If the robot's swing axis overruns, a pin under its turret must hit a fixed block and stop it. Please design the pin. Take the turret's underside as zero, with depth measured downward; the pin's axis is 210 mm from the swing axis.

The turret offers a socket 30 mm in diameter and 30 deep, open below, whose roof has an M8 thread right through its 12 mm thickness. The block's upstand begins 34 mm down. Its side shoulders lie 43 mm down, and the pin must pass over them.

Drive torque presses the pin with 9 kN. A runaway brings 650 J; the pin may be ruined but must not let go, and the socket must survive. It bears at least 43 kN. The pin is replaced from below, in a dusty welding cell. 400 a year.

Two loads pull apart here: the pin must stay straight at 9 kN, yet yield before its socket does at 43 kN. A solid 20 mm shank in quenched and tempered 42CrMo4 does both only if it is tempered softer than usual. At 9 kN on a lever of about 30 mm it sees 271 N m / 785 mm³ = 345 MPa. The usual temper yields at 750 MPa or more, but its tensile strength may reach 1200 MPa: 1333 mm³ × 1200 MPa = 1600 N m, which is 59 kN at the block's upper edge and too much for the socket.

So the bar must be ordered tempered to a tensile strength of 750 to 850 MPa, with a yield of at least 550, and each batch checked for hardness. The pin then bends fully at no less than 1333 mm³ × 550 MPa = 733 N m, or 27 kN, and at no more than 1333 mm³ × 850 MPa = 1133 N m, or 42 kN. Bending through 33 to 51° absorbs the 650 J; at 55° the pin would slip off the block.

The shank ends 41 mm down, so it overlaps the upstand by 7 mm and clears the shoulders by 2. A 29.95 mm head fills the socket and carries the side load; the M8 stud only holds it up. The head's last 5 mm stand below the turret with two flats, 27 mm across, for a spanner. All round forms are turned from bar and the flats milled.

The part in CadQuery (millimetres):

```python
"""Stop pin. z = 0 is the turret's underside and z points up, so depths are negative; DISC_UNDER and PIN_BOSS_TOP are heights above the robot's floor.
Screwed in from below, against the roof of its socket. It bears the drive's peak torque, 9 kN. A runaway bends it under its collar, at 733 to 1133 N m if the bar is tempered to 750 to 850 MPa:
27 to 42 kN on the 27 lever, where the socket bears 43 to 65. The 650 J of the stretched arm, its load and the rotor bend it 33 to 51 degrees of the 55 at which it would slip off; pin and block are then renewed."""

import cadquery as cq

DISC_UNDER = 260  # of the turret
PIN_BOSS_TOP = 302
PIN_D, PIN_L, PIN_HEAD, PIN_COLLAR, PIN_FLATS = 20, 41, 30, 5, 27
PIN_SOCKET, PIN_STUD = 30, 8
PIN_TOP, PIN_RELIEF_D, PIN_RELIEF_W = PIN_BOSS_TOP - DISC_UNDER, 6, 2.65
_shank, _head, _stud = PIN_D / 2, (PIN_HEAD - 0.05) / 2, PIN_STUD / 2
PIN_PROFILE = [(_shank - 1, -PIN_L), (_shank, 1 - PIN_L), (_shank, -PIN_COLLAR - 2), (_shank + 1.5, -PIN_COLLAR), (_head, -PIN_COLLAR), (_head, PIN_SOCKET - 1), (_head - 1, PIN_SOCKET),
               (_stud, PIN_SOCKET), (_stud, PIN_TOP - 0.8), (_stud - 0.8, PIN_TOP)]

relief = (
    cq.Workplane("XY", origin=(0, 0, PIN_SOCKET))
    .circle((PIN_STUD + 1) / 2)
    .circle(PIN_RELIEF_D / 2)
    .extrude(PIN_RELIEF_W)
)
spanner = (
    cq.Workplane("XY")
    .pushPoints([(way * (PIN_FLATS + PIN_HEAD) / 2, 0) for way in (1, -1)])
    .rect(PIN_HEAD, PIN_HEAD)
    .extrude(-PIN_COLLAR)
)

pin = (
    cq.Workplane("XZ")
    .polyline([(0, -PIN_L), *PIN_PROFILE, (0, PIN_TOP)])
    .close()
    .revolve(360, (0, 0, 0), (0, 1, 0))
    .cut(relief)
    .cut(spanner)
)

result = pin
```
